This part joins a robot finger to its palm and carries the knuckle. 400 a year. Measure from the knuckle axle: x toward the wrist, z toward the gripping side.

The palm gives a channel 16.7 mm wide, with its floor at z = −5.7, from x = 14.7 to 37.15. Its walls reach up to z = 6.3. An M2 × 20 screw rises through it at x = 24, its head at z = −11.3. The finger's fork is 12.6 mm wide inside and swings 85° on an M2 axle in two 2 × 5 × 2.3 mm bearings. A wound spring, 6 mm long and 7.6 mm across, surrounds the axle. A 3.4 mm thick rod pivots on an M2 × 10 screw at (4.3, 5.5). A 0.8 mm cord crosses the knuckle at y = −3.7 and enters the palm at x = 27.8, falling at 33°. A soft pad covers the gripping side at z = 8.7.

The cord pulls 45 N, and a grip with a stalled servo puts 1.1 N m on the knuckle; the straight fingertip, 89 mm out, takes 5 N backward.

Everything at the knuckle has to fit in a 12.6 mm fork, so the head is 12 mm wide. Two bearing seats, 2.3 mm deep, leave 7.4 mm between them for a 6.3 mm spring slot. The part is printed in PETG, standing on its rear end. The seats are then reamed to 4.97 mm for a press fit, and the rod's pin hole is drilled.

The rear is a block 16.4 mm wide, with 0.15 mm of play each side, and a chamfered end to lead it into the channel. With 5 N on the fingertip it tips about the channel's front edge, so the screw pulls 5 × 104 / 9.3 = 56 N. A grip with a stalled servo asks more: where the object bears on the finger 18 mm out from the axle, 1.1 N m is 1100 / 18 = 61 N, and the screw pulls about 61 × 33 / 9.3 = 216 N, still far below what an M2 screw carries. Its nut sits in a pocket under the pad, so the screw clamps nearly the whole height of the base.

A shoulder behind the head stops the straight finger. The cord gets a straight 1.8 mm bore at 33°, with a lip of 5 mm radius where it turns in.

The part in CadQuery (millimetres):

```python
"""Finger base."""

import math
import cadquery as cq

SCREW_HEAD = 4.48
SCREW_HOLE = 2.2
SINK_D = 4.6
NUT_AF, NUT_H = 4, 1.6  # ISO 4032 M2
NUT_FROM_TIP = NUT_H + 0.3  # every screw passes through its nut
PIVOT_HOLE = 2.05  # holes of the axles and rod pins, and the rods' eyes: drilled in line after printing
BEARING_W = 2.3
SEAT_D = 4.97
RUN_OUT_D, RUN_OUT_L = 5.3, 0.45  # printed undercut at the foot of a seat, for the reamer's lead
RELIEF_D = 4  # the shoulder of a seat meets the outer ring only
GRIP, SOFT_GRIP = 0.04, 0.2  # interference of the nuts; of the pads' plugs
CORD_D = 0.8
CHANNEL_D = 1.8
SPRING_WIRE, SPRING_R, SPRING_LEG, SPRING_SLOT = 0.65, 3.45, 12.5, 6.3
COIL_PLAY = 0.2  # round a coil
FULLNESS = 4.5  # of the section: 2 is an ellipse
GAP, SEAM, EDGE = 0.3, 0.4, 0.7  # beside a head; behind a cheek; chamfers
HEAD_FRONT, BROW_R = 7.3, 6.3  # a head's reach beyond its axle; its upper corner
CORD_Y = -3.7  # the cord runs beside the rods
LIP_R, LIP_ANGLE = 5, 48  # the lips on which it slides: six diameters in radius, 11 MPa under 45 N, and steeper at their ends than the cord of a curled joint
SADDLE_DEPTH, SADDLE_R = 0.6, 6  # a shallow saddle on each head keeps it nearly straight
ROD_SLOT, ROD_SLOT_END, ROD_SLOT_FLOOR = 3.8, 8.4, -1  # the coupling rod's slot in a head
PIN_SEAT = 5.2  # head of the M2 x 10 in a joint head, from the middle
PIN_NUT = 10 - PIN_SEAT - NUT_FROM_TIP
KNUCKLE_TOP, KNUCKLE_BEVEL, KNUCKLE_HALF, KNUCKLE_CHEEK = 8.7, 9, 6, 10.7
KNUCKLE_SWING, KNUCKLE_HEEL, KNUCKLE_STOP = 85, 7, 4
ROD_OUT = (4.3, 5.5)
COIL_TILT, COIL_Z = 5, -1.6
FINGER_ROWS = [(38, 10.4, -10), (24, 10.4, -10), (10, 10.4, -10), (-4, 10.4, -10), (-18, 10.4, -10),
               (-32, 10.1, -9.9), (-46, 9.6, -9.5), (-60, 8.7, -8.7), (-74, 8, -7.3), (-88, 6.8, -2.2)]
BASE_END = 37
BASE_HALF, BASE_FLOOR, SEAT_PLAY = 8.2, -5.7, 0.15
SEAT_FRONT = 14.7
SEAT_TOP = 6.3
SEAT_CORNER = 5.5
MOUNT_X = 24  # the screw that holds a finger
CORD_ENTRY, CORD_DIVE = (5, KNUCKLE_TOP + CORD_D / 2), 33  # the cord dives straight through the base
SEAT_CROWN = 30
PAD_SINK = 0.1
PAD_FRONT, PAD_REAR = 10.5, 35
PAD_HALF, PAD_FRONT_HALF, PAD_REAR_HALF = 9.4, 5.2, 7.6
RAIL_Y = 6.4
RAIL_W = 1.8
RAIL_DEPTH = 3.4
TAB_L = 0.8
TAB_W = 3.4
PLUG_BARB, BARB_RAMP, BARB_TO_TIP = 0.2, 0.6, 0.9  # a ridge round each socket bites into its plug
BACK = 4.5
TOP = 24.5
FINGER_Z = TOP - KNUCKLE_TOP
MOUNT_NUT_Z = TOP - NUT_FROM_TIP  # underside of the mounting screw's nut; like BACK, TOP and FINGER_Z, a height from the palm's own origin


def polar(r, angle):
    return r * math.cos(math.radians(angle)), r * math.sin(math.radians(angle))


def block(x0, x1, y0, y1, z0, z1):
    return cq.Workplane("XY", origin=(x0, y0, z0)).box(x1 - x0, y1 - y0, z1 - z0, centered=False)


def turned(profile, x=0, z=0):
    """A body of revolution about a line along y, from its (radius, y) corners."""
    return cq.Workplane("XY", origin=(x, 0, z)).polyline(profile).close().revolve(360, (0, 0, 0), (0, 1, 0))


def nut_pocket(plane, origin, depth):
    """A hexagon with a corner on x."""
    corners = (NUT_AF - GRIP) / math.cos(math.radians(30))
    return cq.Workplane(plane, origin=origin).polygon(6, corners).extrude(depth)


def section(x, half, back):
    middle, high = (KNUCKLE_TOP + back) / 2, (KNUCKLE_TOP - back) / 2
    points = []
    for k in range(32):
        c, s = polar(1, k * 360 / 32 - 90)
        r = (abs(c) ** FULLNESS + abs(s) ** FULLNESS) ** (-1 / FULLNESS)
        points.append(cq.Vector(x, half * r * c, middle + high * r * s))
    return cq.Wire.assembleEdges([cq.Edge.makeSpline(points, periodic=True, parameters=list(range(33)))])


def round_head():
    """What is cut away round the head, and all beyond it."""
    shoulder = KNUCKLE_CHEEK + SEAM
    head = (
        block(-HEAD_FRONT, 30 - HEAD_FRONT, -KNUCKLE_HALF, KNUCKLE_HALF, -HEAD_FRONT, KNUCKLE_TOP + 0.1)
        .edges("<X and <Z").fillet(HEAD_FRONT)
        .edges("<X and >Z").fillet(BROW_R)
        .faces("|Y").edges().chamfer(EDGE)
        .union(block(KNUCKLE_STOP, 20, -KNUCKLE_HALF, KNUCKLE_HALF, -20, 0))
    )
    beyond = (
        cq.Workplane("XZ", origin=(0, 20, 0))
        .polyline([(-140, -20), (KNUCKLE_HEEL, -20), (KNUCKLE_HEEL, -10), (KNUCKLE_CHEEK, 0), (KNUCKLE_CHEEK, 20), (-140, 20)])
        .close()
        .extrude(40)
    )
    return cq.Workplane("XZ", origin=(0, 20, 0)).circle(shoulder).extrude(40).union(beyond).cut(head)


def shoulder_chamfer():
    r, y = KNUCKLE_CHEEK + SEAM, KNUCKLE_BEVEL
    return turned([(0, y), (r - 0.05, y), (r + 1.8, y + 3), (0, y + 3)])


def corner_chamfer():
    """It carries a finger's shoulder chamfer on round the upper corner of its section."""
    along = cq.Vector(1, 0, 0)
    rim, wires = section(0, KNUCKLE_BEVEL + 2 * EDGE, FINGER_ROWS[0][2]), []
    for t, run_out in [(0.27, 0), (0.31, 0), (0.35, 0), (0.38, 0), (0.4, 0.3), (0.415, 0.9)]:
        out = rim.tangentAt(t).cross(along)
        corner = rim.positionAt(t) + along * KNUCKLE_CHEEK + out * run_out
        wires.append(cq.Wire.makePolygon(
            [corner + along * back + out * high for back, high in [(-0.4, -EDGE - 0.4), (2 * EDGE, EDGE), (-0.4, EDGE)]],
            close=True,
        ))
    return cq.Workplane(obj=cq.Solid.makeLoft(wires))


def bearing_seat():
    """Mouth in the side of the head, with a lead-in, and an undercut at the shoulder."""
    r, wide, mouth = SEAT_D / 2, RUN_OUT_D / 2, KNUCKLE_HALF
    shoulder = mouth - BEARING_W
    foot = shoulder + RUN_OUT_L
    return turned([(0, shoulder), (wide, shoulder), (wide, foot), (r, foot + wide - r), (r, mouth - 0.3), (r + 0.5, mouth + 0.2), (0, mouth + 0.2)])


def pin_screw():
    """The countersunk screw that is the pin of the rod."""
    r, seat = PIVOT_HOLE / 2, -PIN_SEAT
    return turned(
        [(0, seat + 10.5), (r, seat + 10.5), (r, seat + SCREW_HEAD / 2 - r),
         (SINK_D / 2, seat - (SINK_D - SCREW_HEAD) / 2), (SINK_D / 2, seat - 1), (0, seat - 1)],
        *ROD_OUT,
    )


def spring_room():
    """Pocket of the coil, slot of the fixed leg, and the fan in which the moving leg swings. The pocket's floor holds that leg wound until the next link is on"""
    half = SPRING_SLOT / 2
    coil_d = 2 * (SPRING_R + SPRING_WIRE / 2 + COIL_PLAY)
    pocket = cq.Workplane("XZ", origin=(-6, half, 0)).slot2D(12 + coil_d, coil_d).extrude(SPRING_SLOT)
    # the floor of this slot is the ledge on which the leg lies
    ledge = -SPRING_R - SPRING_WIRE / 2
    leg_slot = block(0, SPRING_LEG + 0.8, half - 1.6, half, ledge, ledge + 1.5)
    high = SPRING_WIRE / 2 + 2 * GAP - SPRING_R
    swing = (
        block(-SPRING_LEG, 0, -half, 0.1 - ROD_SLOT / 2, high - SPRING_LEG, high)
        .rotate((0, 0, 0), (0, 1, 0), KNUCKLE_SWING + math.degrees(COIL_Z / SPRING_LEG))
    )
    return pocket.union(leg_slot).union(swing).translate((0, 0, COIL_Z)).rotate((0, 0, 0), (0, 1, 0), -COIL_TILT)


def pad_seat():
    corners = [(PAD_FRONT, PAD_FRONT_HALF), (PAD_FRONT + 4.5, PAD_HALF), (PAD_REAR - 3, PAD_HALF), (PAD_REAR, PAD_REAR_HALF)]
    outline = (
        cq.Workplane("XY", origin=(0, 0, KNUCKLE_TOP - 5))
        .polyline([(x, -y) for x, y in corners] + corners[::-1])
        .close()
        .offset2D(0.1, "intersection")
        .extrude(7)
        .edges("|Z").fillet(2 + 0.1)
    )
    tab_y = PAD_REAR_HALF - TAB_W / 2 - 0.4
    tabs = (
        cq.Workplane("XY", origin=(PAD_REAR + TAB_L - 1.5, 0, KNUCKLE_TOP - 5))
        .pushPoints([(0, -tab_y), (0, tab_y)])
        .rect(3 + 0.2, TAB_W + 0.2)
        .extrude(7)
        .edges("|Z").fillet(0.5 + 0.1)
    )
    # a cylinder along x
    crown = cq.Workplane("YZ", origin=(-100, 0, KNUCKLE_TOP - PAD_SINK - SEAT_CROWN)).circle(SEAT_CROWN).extrude(200)
    return outline.union(tabs).cut(crown)


def rail_sockets():
    """A little narrower and deeper than the pad's rails, and barbed."""
    length, depth = PAD_REAR - PAD_FRONT - 6, RAIL_DEPTH + 0.3
    barb = BARB_TO_TIP - depth
    ramp = math.degrees(math.atan(PLUG_BARB / BARB_RAMP))
    return [
        cq.Workplane("XY", origin=((PAD_FRONT + PAD_REAR) / 2 + 1, 0, KNUCKLE_TOP + 0.1 + top))
        .pushPoints([(0, -RAIL_Y), (0, RAIL_Y)])
        .slot2D(length - SOFT_GRIP, RAIL_W - SOFT_GRIP)
        .extrude(bottom - top, taper=taper)
        for top, bottom, taper in [(0, barb + BARB_RAMP, 0), (barb + BARB_RAMP, barb, ramp), (barb, -depth - GAP, 0)]
    ]


def cord_bore():
    dx, dz = polar(1, -CORD_DIVE)
    entry = cq.Plane(origin=(CORD_ENTRY[0], CORD_Y, CORD_ENTRY[1]), normal=(dx, 0, dz))
    return cq.Workplane(entry).workplane(offset=2.5).circle(CHANNEL_D / 2).extrude(31 - 2.5)


def cord_mouth():
    """Leads over the head into the sloping bore, whose roof begins at the pad's front with a lip"""
    edge, fall = PAD_FRONT, math.tan(math.radians(CORD_DIVE))
    z = lambda x: CORD_ENTRY[1] - (x - CORD_ENTRY[0]) * fall
    half = CHANNEL_D / 2 * math.hypot(1, fall)
    width = CHANNEL_D - 0.2
    side = cq.Workplane("XZ", origin=(0, CORD_Y + width / 2, 0))

    # the cord's bed over the head, and the ramp that falls from the knee
    level, front, high = KNUCKLE_TOP - SADDLE_DEPTH, -HEAD_FRONT - 1, KNUCKLE_TOP + 4
    knee = CORD_ENTRY[0] - (level + half + 0.05 - CORD_ENTRY[1]) / fall
    saddle = (
        side.polyline([
            (front, level - 2.2), (-3, level), (knee, level), (edge - 1, z(edge - 1) - half - 0.05),
            (edge - 1, z(edge - 1)), (edge, z(edge)), (edge, high), (front, high),
        ])
        .close()
        .extrude(width)
        .edges(cq.selectors.NearestToPointSelector((-3, CORD_Y, level))).fillet(SADDLE_R)
        .edges(cq.selectors.NearestToPointSelector((knee, CORD_Y, level))).fillet(SADDLE_R)
    )

    # the lip: an arc that turns up from the slope of the bore
    roof, steep = z(edge) + half + 0.05, max(LIP_ANGLE, CORD_DIVE + 20)
    c0, s0 = polar(LIP_R, CORD_DIVE)
    c1, s1 = polar(LIP_R, (CORD_DIVE + steep) / 2)
    c2, s2 = polar(LIP_R, steep)
    x0, z0 = edge + s2 - s0, roof - (s2 - s0) * fall
    end = (edge, z0 + c0 - c2)
    lip = (
        side.moveTo(x0, z0)
        .threePointArc((x0 - (s1 - s0), z0 + c0 - c1), end)
        .lineTo(edge - 0.5, end[1] + 0.5)
        .lineTo(edge - 0.5, roof - GAP)
        .lineTo(edge, roof - CHANNEL_D / 2)
        .lineTo(x0, z0 - CHANNEL_D / 2)
        .close()
        .extrude(width)
    )
    return [saddle, lip]


base = cq.Workplane(obj=cq.Solid.makeLoft([section(*row) for row in FINGER_ROWS]))

# flats and floor that lie in the palm's seat
wall = (
    block(SEAT_FRONT - 2 * SEAT_PLAY, BASE_END + 5, BASE_HALF, 20, BACK - FINGER_Z, SEAT_TOP + 2 * SEAT_PLAY)
    .edges("<X and >Z").fillet(SEAT_CORNER + 2 * SEAT_PLAY)
)
base = base.cut(wall).cut(wall.mirror("XZ"))
base = base.cut(block(SEAT_FRONT - 2 * SEAT_PLAY, 60, -20, 20, -20, BASE_FLOOR))

# the chamfer at the end leads it into its seat
stub = (
    block(0, BASE_END, -BASE_HALF - 0.1, BASE_HALF + 0.1, BASE_FLOOR - 0.1, KNUCKLE_TOP + 0.1)
    .edges(">X").chamfer(EDGE + 0.1)
)
base = base.cut(block(BASE_END - EDGE - 0.3, 60, -20, 20, -20, 20).cut(stub))

base = base.cut(round_head())
for cut in [shoulder_chamfer(), corner_chamfer(), bearing_seat()]:
    base = base.cut(cut).cut(cut.mirror("XZ"))
base = base.cut(cq.Workplane("XZ").circle(RELIEF_D / 2).extrude(5, both=True))

# slots and screw of the rod and the spring that start here
base = base.cut(
    cq.Workplane("XY", origin=((ROD_SLOT_END - 12) / 2, 0, ROD_SLOT_FLOOR))
    .slot2D(ROD_SLOT_END + 12, ROD_SLOT)
    .extrude(15)
)
base = base.cut(pin_screw())
base = base.cut(nut_pocket("XZ", (ROD_OUT[0], KNUCKLE_HALF + 0.1, ROD_OUT[1]), KNUCKLE_HALF - PIN_NUT + 0.1))
base = base.cut(spring_room())

for cut in [pad_seat(), *rail_sockets()]:
    base = base.cut(cut)

# the cord's straight bore
for cut in [cord_bore(), *cord_mouth()]:
    base = base.cut(cut)

# the screw from the palm, and its nut under the pad
base = base.cut(cq.Workplane("XY", origin=(MOUNT_X, 0, 0)).circle(SCREW_HOLE / 2).extrude(15, both=True))
base = base.cut(nut_pocket("XY", (MOUNT_X, 0, MOUNT_NUT_Z - FINGER_Z), 6))

result = base
```
